- Fixed to the back of a gear wheel in a siren's freewheel. Each wheel has two: one is the pawl's pivot, the other carries the coils of the pawl's spring.
- Wheel: 4.5 mm thick at this place, with a 5.1 mm hole. In front there is a recess 1.5 mm deep, and nothing may stand out of it.
- Pawl: 4.5 mm thick, 7.2 mm bore; it must swing freely and not come off.
- Spring: 7.8 mm inside, 4.1 mm high.
- Behind the wheel there is 8.2 mm of room before the case.
- Load: 760 N from the pawl, across the pin, about 2.4 mm from the wheel's back.
- Greased. 20,000 a year.

One shoulder rivet does both jobs. It is cold-headed from C10C wire, which is quick at 20,000 a year and leaves the steel soft enough to close.

The 7 mm shoulder is 4.8 mm long and stands on the wheel, so riveting can't pinch the 4.5 mm pawl: 0.3 mm of end play remains. The same shoulder fits inside the spring's coils. A 10 mm head, 1.5 mm thick, keeps both on; the pin stands 6.3 mm high in 8.2 mm of room.

The tail is 5 mm thick. Where it enters the wheel it bends with 760 x 2.35 mm / 12.3 mm3 = 145 MPa, even if the shoulder gave no support. Its closed end is 7 mm wide and 1.2 mm high, and stays inside the recess.

The part in OpenSCAD (millimetres):

```openscad
// Pawl pin. A shoulder rivet as set; the shoulder stands on z = 0.

$fn = 96;

WHEEL_W = 6;
RELIEF = 1.5;
PIN_D = 7;
PIN_L = 4.8;
PIN_HEAD = [10, 1.5];   // diameter, height
PIN_TAIL = 5;
RIVET_HEAD = [7, 1.2];  // diameter, height
HEAD_FILLET = 0.3;

web = WHEEL_W - RELIEF;

// Half section of the head, both rims rounded
module head_profile() {
    intersection() {
        offset(r = HEAD_FILLET) offset(delta = -HEAD_FILLET)
            translate([-PIN_HEAD[0] / 2, PIN_L])
                square(PIN_HEAD);
        translate([0, PIN_L - 1])
            square([PIN_HEAD[0], PIN_HEAD[1] + 2]);
    }
}

rotate_extrude() {
    head_profile();

    // Shoulder, run up into the head
    square([PIN_D / 2, PIN_L + PIN_HEAD[1] / 2]);

    // Tail, run into the shoulder and the rivet head
    translate([0, -web - RIVET_HEAD[1] / 2])
        square([PIN_TAIL / 2, web + RIVET_HEAD[1] / 2 + PIN_L / 2]);

    // Rivet head
    translate([0, -web - RIVET_HEAD[1]])
        square([RIVET_HEAD[0] / 2, RIVET_HEAD[1]]);
}
```
